A construction toy can be built in two forms, and its drive gear must sit 5 mm further from the body in one than in the other. This spacer makes the difference: a child threads it on the winding shaft either next to the body or at the far end of the stack. The shaft is a flat bar 14 x 5 mm with a strip, 9 x 3 mm, on each face, and the spacer turns with it. Next to the body it runs against a fixed plate with a 19.4 mm bearing hole and must not be drawn into that hole. Tabs and bands on the plate start 21 mm from the shaft's axis. A rubber band in notches near the shaft's end holds the stack on. The axial load is only a light pull by hand. 20,000 are needed each year.

The thickness is the function here. One layer of 5 mm MDF moves the gear by the required 5 mm, and the rest of the stack stays as it is. Laser cutting gives the disc and its opening in one pass.

The opening is 14.2 x 5.2 mm for the bar, crossed by 9.2 x 11.6 mm for the strips. It turns with the shaft without a pin and goes on either way up, so a child can't fit it upside down. The diameter is 23 mm. Against the body this overlaps the bearing hole by 1.8 mm all round, enough to stop the shaft being pulled through, and it stays 9.5 mm clear of the tabs and bands. Nearly 4 mm of board remains outside the corners of the opening.

CAD program (FreeCAD, mm):

```python
"""Thick washer."""

import FreeCAD as App
import Part
from FreeCAD import Vector

THIN = 3
THICK = 5
FIT = 0.2  # a slot over each sheet in it, and what a sheet may be over or under its thickness
SLOT = THIN + FIT
CROSS = 14
CHEEK_W = 9
WASHER_D = 23


def centred_box(width, depth, height):
    return Part.makeBox(width, depth, height, Vector(-width / 2, -depth / 2, 0))


def key_hole(height, width=CROSS):
    """Takes the shaft: the flat bar with a strip on each face."""
    bar = centred_box(width + FIT, THICK + FIT, height)
    strips = centred_box(CHEEK_W + FIT, THICK + FIT + 2 * SLOT, height)
    return bar.fuse(strips).removeSplitter()


diameter = WASHER_D
thickness = THICK
hole = key_hole(thickness)

result = Part.makeCylinder(diameter / 2, thickness).cut(hole)
Part.show(result)
```
